The undriven end of a conveyor's drive wheel needs a journal for its bearing. It is screwed on last, from outside, with the bearing already in place on it.

Distances are from the conveyor's middle plane, along the wheel's axis.

- A toothed disc's outer face at 33.6 mm is the seat.
- A centring pilot, 39.97 mm in diameter, stands out to 39.
- A loose spacer ring, bore 80.2, fills 33.6 to 39.
- Ball bearing, bore 80, width 14, from 39 to 53. Its inner ring must be clamped between spacer and cap. Radial load: 600 N, turning.
- Six M8 × 30 screws on a 60 mm circle, first at 90 degrees, into threads that begin at 24; at least 10 mm must engage.
- An 8 mm dowel on radius 30 at 0 degrees ends at 40.
- Nothing may pass 60 mm. The face is in view and within reach of hands.

Sixty a year.

The journal decides the part: it must run true to the pilot bore, so the cap is turned from quenched and tempered 42CrMo4 and the journal is ground to 80.01 mm for a press fit. Nickel plating protects the visible face.

A collar, 85 mm in diameter and 3 thick, stands outside the bearing. Tightening the screws pinches the inner ring between collar and spacer. The bearing therefore goes on from the inner end, on the bench.

A plain 5.4 mm spacer would not assure the pinch. From collar to inner end the cap measures 19.4 mm, exactly such a spacer plus bearing, but a bearing ring may be up to 0.15 mm narrower than its 14 mm; the cap would then seat on the disc first and leave the ring unclamped. The spacer's designer is therefore asked to leave it wider, at 5.7 mm. On the bench each spacer is ground to its bearing and cap, so that spacer and ring together are 0.01 to 0.03 mm longer than the cap from collar to end, and the collar meets the ring before the cap meets the disc.

The 40 mm bore is 6.4 mm deep and takes the 5.4 mm of pilot that reaches it. Screw heads sit at 42 mm, on 8.4 mm of steel, and 12 mm of thread engages.

Round pockets for the heads would leave a skin of only 2.5 mm under the bearing seat. The six 15 mm slots run out through the rim instead. About two thirds of the journal's circumference remains there, and the inner 3 mm of the bearing seat is whole. Left sharp, the slots' edges on the outer face and collar would turn where hands can reach them. Each slot therefore has a 0.5 mm chamfer on the outer face, and its mouth is bevelled at 45 degrees through the collar, by 1.1 mm at the rim. The bevels stop short of the journal.

The part in build123d (millimetres):

```python
"""Hub cap of the undriven end; z is the distance from the conveyor's middle plane. With driven = True it would be the other end's cap, with a flange for the drive's stub shaft beyond its collar."""

from math import radians, tan
from build123d import *

FACE_Y = 53
DISC_Y, DISC_T = 24, 9.6  # inner face and thickness of the toothed disc
EDGE = 0.5  # lead-in and edge chamfer
RIM_EDGE = 1.5
JOURNAL_D = 80.01  # k6
COLLAR_D, COLLAR_T = 85, 3
HUB_PCD = 60
HUB_SCREWS = 6
HUB_SCREW = 8
HUB_SLOT_W, HUB_HEAD_Y = 15, 42
HUB_MOUTH_W = 17  # side of a square that stands on its corner and bevels a slot's mouth in the collar
CENTRE_MARK_D = 9
PILOT_BORE = 40
PILOT_Y = 39
HUB_DOWEL_D = 8
HUB_DOWEL_DEPTH = 8
DRIVE_D, DRIVE_PILOT_D, DRIVE_PILOT_DEPTH, DRIVE_PCD, DRIVE_DEPTH = 100, 50, 6, 80, 12  # flange ISO 9409-1-80-6-M8, for the drive's stub shaft
DRIVE_Y, DRIVE_WELL_D, DRIVE_CLOCK = 73, 14, 15  # its face, the wells of the hub screws, and its first thread's angle
DRIVE_DOWEL_ANGLE = DRIVE_CLOCK + 180 / HUB_SCREWS
THREAD_PITCH = {4: 0.7, 5: 0.8, 6: 1, 8: 1.25, 10: 1.5, 12: 1.75}
DRILL_POINT = 140
CLEARANCE = {4: 4.5, 5: 5.5, 6: 6.6, 8: 9}
HANGING = (Align.CENTER, Align.CENTER, Align.MAX)


def drill_depth(size, depth):
    """A blind thread's core hole goes two pitches further."""
    return depth + 2 * THREAD_PITCH[size]


def tapped_hole(size, depth):
    """The room of a blind thread under z = 0, drawn at its major diameter down to the drill's point."""
    with BuildPart(mode=Mode.PRIVATE) as hole:
        Cylinder(size / 2, drill_depth(size, depth), align=HANGING)
        with Locations((0, 0, -drill_depth(size, depth))):
            Cone(0, size / 2, size / 2 / tan(radians(DRILL_POINT / 2)), align=HANGING)
    return hole.part


driven = False

top = FACE_Y + COLLAR_T
base = DISC_Y + DISC_T
thread = tapped_hole(HUB_SCREW, DRIVE_DEPTH)
flange = [(DRIVE_D / 2, top), (DRIVE_D / 2, DRIVE_Y), (0, DRIVE_Y)]
centre_mark = [(CENTRE_MARK_D / 2, top), (0, top - CENTRE_MARK_D / 2)]
with BuildPart() as cap:
    with BuildSketch(Plane.XZ) as section:
        Polygon((0, PILOT_Y + 1), (PILOT_BORE / 2, PILOT_Y + 1), (PILOT_BORE / 2, base), (JOURNAL_D / 2, base), (JOURNAL_D / 2, FACE_Y), (COLLAR_D / 2, FACE_Y),
                (COLLAR_D / 2, top), *(flange if driven else centre_mark), align=None)
        chamfer(section.vertices().group_by(Axis.Y)[0], EDGE)
        chamfer(section.vertices().group_by(Axis.Y)[-1].sort_by(Axis.X)[-1], EDGE if driven else RIM_EDGE)
    revolve(axis=Axis.Z)
    with Locations((0, 0, base)):
        with PolarLocations(HUB_PCD / 2, HUB_SCREWS, 90):
            Hole(CLEARANCE[HUB_SCREW] / 2)
        with Locations((HUB_PCD / 2, 0)):
            Hole(HUB_DOWEL_D / 2, HUB_DOWEL_DEPTH)
    if driven:
        with Locations((0, 0, DRIVE_Y)):
            Hole(DRIVE_PILOT_D / 2, DRIVE_PILOT_DEPTH)
            Cone(DRIVE_PILOT_D / 2, DRIVE_PILOT_D / 2 + EDGE, EDGE, align=HANGING, mode=Mode.SUBTRACT)
            with PolarLocations(HUB_PCD / 2, HUB_SCREWS, 90):
                Hole(DRIVE_WELL_D / 2, DRIVE_Y - HUB_HEAD_Y)
            with PolarLocations(DRIVE_PCD / 2, HUB_SCREWS, DRIVE_CLOCK):
                add(thread, mode=Mode.SUBTRACT)
            with PolarLocations(DRIVE_PCD / 2, 1, DRIVE_DOWEL_ANGLE):
                Hole(HUB_DOWEL_D / 2, HUB_DOWEL_DEPTH)
    else:
        with BuildSketch(Plane.XY.offset(HUB_HEAD_Y)):
            with PolarLocations(HUB_PCD / 2 + HUB_SLOT_W, HUB_SCREWS, 90):
                SlotCenterToCenter(2 * HUB_SLOT_W, HUB_SLOT_W)
        extrude(amount=top - HUB_HEAD_Y, mode=Mode.SUBTRACT)
        chamfer(cap.edges().filter_by(GeomType.LINE).group_by(Axis.Z)[-1], EDGE)  # it runs on round the slots' inner ends
        with BuildSketch(Plane.XY.offset(FACE_Y)):
            with PolarLocations(HUB_PCD / 2 + HUB_SLOT_W, HUB_SCREWS, 90):
                Rectangle(HUB_MOUTH_W, HUB_MOUTH_W, rotation=45)
        extrude(amount=COLLAR_T, both=True, mode=Mode.SUBTRACT)

result = cap.part
```
